One joint of our desktop arm gets warm: motor and driver give off up to 7 W in a barrel that is open only at a few windows and vents. I need the barrel's rear cover, and it has to carry a fan that blows inward.

Take the floor of the barrel's recess as zero, outward positive. The recess is Ø65.3 and 3 deep. In its floor are two M3 threads, 55 apart across the middle. Between them the floor is open, 46 across, to the barrel's Ø56 bore. The fan is 40 × 40 × 10, with screw holes on a 32 mm square. Inside the barrel, the board's sockets reach to −6.9 and its screw heads, on a 31 mm square, to −9.4. Nothing may touch them. No socket stands within 4 mm of a board screw's axis.

A Ø4 cable comes down the outside and must be tied at the centre. Fingers must stay out of the blades. It is for indoor use, 100 a year.

The fan does not fit behind a flat cover: it would reach to −10, and the sockets begin at −6.9. So the cover grows outward into a hood 8.6 high, a cone from the Ø65 rim to Ø56. The fan sits 6.6 deep in a square pocket and stands only 3.4 into the barrel, 3.5 clear of the sockets.

It is printed in PLA with the grille on the bed and the pocket up. The grille is 3 thick, with eight spokes 2.4 wide round a Ø21 hub. The hub covers only the fan's motor, so it blocks no air, and two slots in it take the cable tie.

Spokes alone would not keep fingers out: the openings would be 8.2 wide from hub to rim, and the fan begins only 5 behind the outer face, so a fingertip could reach the blades. So a ring runs across the spokes, 1.6 wide, 3 thick and Ø29.2 at its middle, which leaves gaps of 3.3. Behind slots up to 4 wide, ISO 13857 asks for 2 to the danger, and here there are 5. The ring costs a fifth of the grille's open area.

Four M3 × 20 countersunk screws and lock nuts hold the fan. Their tips end at −8.4, 1 mm short of the board's screw heads. The two cover screws pass through Ø9.4 bosses beside the pocket, with their heads sunk in the hood.

CAD program (CadQuery, mm):

```python
"""Fan cap."""

import cadquery as cq

LEAD_IN = 0.4
SLIP = 0.3
M3_HOLE = 3.4
M3_SINK = 6.8
BUS_D = 4
TIE_SLOT = (1.8, 3.6)
CAP_D = 65
CAP_T = 3
CAP_SCREWS = 55
FAN_SIDE = 40
FAN_SCREWS = 32
FAN_BORE = 37.4
FAN_HUB = 21
FAN_R = 3.4
FAN_SEAT_H, GRILLE_SPOKES, GRILLE_SPOKE_W = 2, 8, 2.4
GRILLE_RING_D, GRILLE_RING_W = 29.2, 1.6  # diameter at its middle; the gaps of 3.3 keep fingertips off the blades
HOOD_H, HOOD_D = 8.6, 56  # the fan sits in a hood on its cap, clear of the board
HOOD_BOSS_D = 9.4
HOOD_SCREW_SUNK = 2.6
CAP_AT = [(0, CAP_SCREWS / 2), (0, -CAP_SCREWS / 2)]
FAN_AT = [(x * FAN_SCREWS / 2, y * FAN_SCREWS / 2) for x in (-1, 1) for y in (-1, 1)]


def turned(*outline):
    """A body of revolution about z, from (radius, height) corners."""
    return cq.Workplane("XZ").polyline(outline).close().revolve(360, (0, 0), (0, 1))


rim, top = CAP_D / 2, CAP_T + HOOD_H
pocket_side = FAN_SIDE + 2 * SLIP
pocket = (
    cq.Workplane("XY")
    .rect(pocket_side, pocket_side)
    .extrude(HOOD_H - FAN_SEAT_H)
    .edges("|Z")
    .fillet(FAN_R)
)
cap = (
    turned((0, 0), (rim - LEAD_IN, 0), (rim, LEAD_IN), (rim, CAP_T), (HOOD_D / 2, top), (0, top))
    .cut(pocket)
    .edges(cq.selectors.BoxSelector((-21, -21, -0.1), (21, 21, 0.1), boundingbox=True))
    .chamfer(LEAD_IN)
    .cut(cq.Workplane("XY").circle(FAN_BORE / 2).extrude(HOOD_H))
)

# grille, and the slots of a cable tie in its hub
grille = (
    cq.Sketch()
    .circle(FAN_BORE / 2)
    .circle((GRILLE_RING_D + GRILLE_RING_W) / 2, mode="s")
    .circle((GRILLE_RING_D - GRILLE_RING_W) / 2)
    .circle(FAN_HUB / 2, mode="s")
    .parray(FAN_BORE / 4, 0, 360, GRILLE_SPOKES)
    .rect(FAN_BORE / 2 + 1, GRILLE_SPOKE_W, mode="s")
    .reset()
    .rarray(BUS_D + TIE_SLOT[0], 1, 2, 1)
    .rect(*TIE_SLOT)
    .reset()
)
cap = cap.cut(cq.Workplane("XY", origin=(0, 0, HOOD_H)).placeSketch(grille).extrude(CAP_T))

bosses = (
    cq.Workplane("XY", origin=(0, 0, top - HOOD_H))
    .pushPoints(CAP_AT)
    .circle(HOOD_BOSS_D / 2)
    .extrude(HOOD_H)
)
cap = (
    cap.union(bosses)
    .copyWorkplane(cq.Workplane("XY", origin=(0, 0, top)))
    .pushPoints(CAP_AT)
    .hole(M3_SINK + SLIP, HOOD_SCREW_SUNK)
    .copyWorkplane(cq.Workplane("XY", origin=(0, 0, top - HOOD_SCREW_SUNK)))
    .pushPoints(CAP_AT)
    .cskHole(M3_HOLE, M3_SINK, 90, top)
    .copyWorkplane(cq.Workplane("XY", origin=(0, 0, top)))
    .pushPoints(FAN_AT)
    .cskHole(M3_HOLE, M3_SINK, 90, CAP_T + FAN_SEAT_H)
)

result = cap
```
